Nine hydraulic hoses run down the side of a pitching steel cradle in one ribbed rubber sleeve. Two clips hold the sleeve to the cradle, 504 mm apart along it. It must not slide or turn in them, since below the lower clip it swings in a free loop.

The sleeve is 120 mm outside and 104 inside, and the hoses lie loose in it, in a bundle up to 98 across. Between its grooves are plain lands about 35 mm wide, and each clip sits on the middle of one. The sleeve's centre runs 72 mm off the cradle's flat outer cheek, a 25 mm steel plate. The cheek has a window, and the upper clip stands across it: the opening there is about 58 mm wide, from 18 on one side of the sleeve's centre to 40 on the other. The lower clip only just reaches its edge. The sleeve is threaded in from its end.

Allow 200 N at each clip, in any direction. Sparks, dust and oil are about. That's 40 clips a year.

Since the sleeve comes in endwise, the clip can be a closed ring, with no screws to shake loose. I cut ring and foot as one flat plate of 6 mm S235 by laser and weld it on edge to the cheek.

The hole is 119, 1 mm under the sleeve, so the rubber is squeezed all round. That alone doesn't hold it. The sleeve is hollow, and 1 mm in 120 strains its 8 mm wall by only 0.83%. With rubber of 5 MPa and the whole land helping, it presses on the ring with 2π × 35 × 8 × 5 × 0.0083 = 73 N, which grips with about 37 N dry and less when oily, against the 200 N needed.

So I've asked the sleeve's designer for a steel liner under each clip: a ring 106 outside, 2 thick and 30 long, with rounded ends, drawn into the soaped sleeve before the hoses. It squeezes the wall from 8 to 6.5 mm: about 0.94 MPa on π × 119 × 6 = 2,240 mm², or 2,100 N. Even oily, at a friction of 0.2, that holds 420 N against sliding and turning. The hoses still pass through its bore of 102. Without the liners the clips don't hold the sleeve. At 6 mm the plate sits well within a 35 mm land. The ring's outside radius is 68, which leaves 8.5 mm of steel round the hole.

The foot is 110 wide and lies 72 from the hole's centre, on the cheek. Straight sides lead from it to the ring. On the lower clip, a 200 N pull along the sleeve bends the plate most about 30 mm below the centre, where two limbs of 12 mm remain: 6,000 / (24 × 6² / 6) = 42 MPa.

The upper clip's foot bridges the window, with 37 mm of steel under one end and 15 under the other. Both ends are welded on both faces. If the short end takes half the pull, it bends most there: 100 × 72 / (15 × 6² / 6) = 80 MPa, about a third of the 235 at which S235 yields.

CAD program (CadQuery, mm):

```python
"""Wrap clip."""

import math
import cadquery as cq

LUG_T = 25
OUTER_LUG_Y = 378
WRAP_Y = -475
WRAP_D = 120


def make_wrap_clip():
    """Squeezes the hose sleeve's wall against a steel liner, 106 outside, that lies in the sleeve."""
    foot = -WRAP_Y - OUTER_LUG_Y - LUG_T
    r = WRAP_D / 2 + 8
    # the flanks run from the foot's corners tangent to the ring
    a = math.atan2(-foot, 55) + math.acos(r / math.hypot(55, foot))
    x, y = r * math.cos(a), r * math.sin(a)
    return (
        cq.Workplane("XY")
        .moveTo(-55, -foot)
        .lineTo(55, -foot)
        .lineTo(x, y)
        .threePointArc((0, r), (-x, y))
        .close()
        .moveTo(0, 0)
        .circle((WRAP_D - 1) / 2)
        .extrude(6)
    )


result = make_wrap_clip()
```
